Two bearings carry the steel pinion shaft of a microscope's focus drive, one from each side of an aluminium block. They also keep the pinion in the middle and give the friction washers a face to rub on.

From the block's middle plane, along the shaft:
- The block's sides lie at ±16 mm, with a 13 mm bore right through.
- The shaft is 7.96 mm across.
- The pinion's teeth reach to ±5.8 mm and are 12.6 mm across.
- Outside each bearing lies a nylon washer, 8.4 x 16 mm, pressed on with 50 N. It turns with the shaft.

The shaft turns slowly, by hand. A hard turn against the end stop puts 380 N on the teeth, shared by both bearings. There is grease, and nobody will oil them later. Budget for 6,000 a year.

Each bearing takes half the tooth load, 190 N. On an 8 mm bore 11.5 mm long that is 190 / (8 x 11.5) = 2.1 MPa, which suits greased brass at hand speed. I turn the bush from brass C360, with bore, body and rim cut in one chucking so that the washer's face runs true to the shaft.

The body is 13.04 mm across for a press fit in the 13 mm bore, with a tapered end to start it straight. It reaches 10 mm into the block and so ends 6 mm from the middle. That leaves 0.2 mm beside the teeth: the two bushes hold the pinion in place, and no clips are needed. The pinion fits through the empty bore before the second bush goes in.

A rim 16 mm across and 1.5 mm thick seats on the block's side. It matches the washer, which thus rubs on brass over its full width instead of on the block.

CAD program (CadQuery, mm):

```python
"""Pinion bush. Its origin is on the shaft's axis, level with the block's side (16 mm from the middle plane); z points outward."""

import cadquery as cq

TIGHT = 0.04
SHAFT_D, BUSH_D, BUSH_L, BUSH_RIM = 8, 13, 10, 1.5


def spin(*points):
    """Revolves a half section of (diameter, z) points about z."""
    section = cq.Workplane("XZ").polyline([(d / 2, z) for d, z in points]).close()
    return section.revolve(360, (0, 0), (0, 1))


d = BUSH_D + TIGHT
bush = spin((SHAFT_D, BUSH_RIM), (16, BUSH_RIM), (16, 0), (d, 0), (d, 0.8 - BUSH_L), (d - 0.6, -BUSH_L), (SHAFT_D, -BUSH_L))

result = bush
```
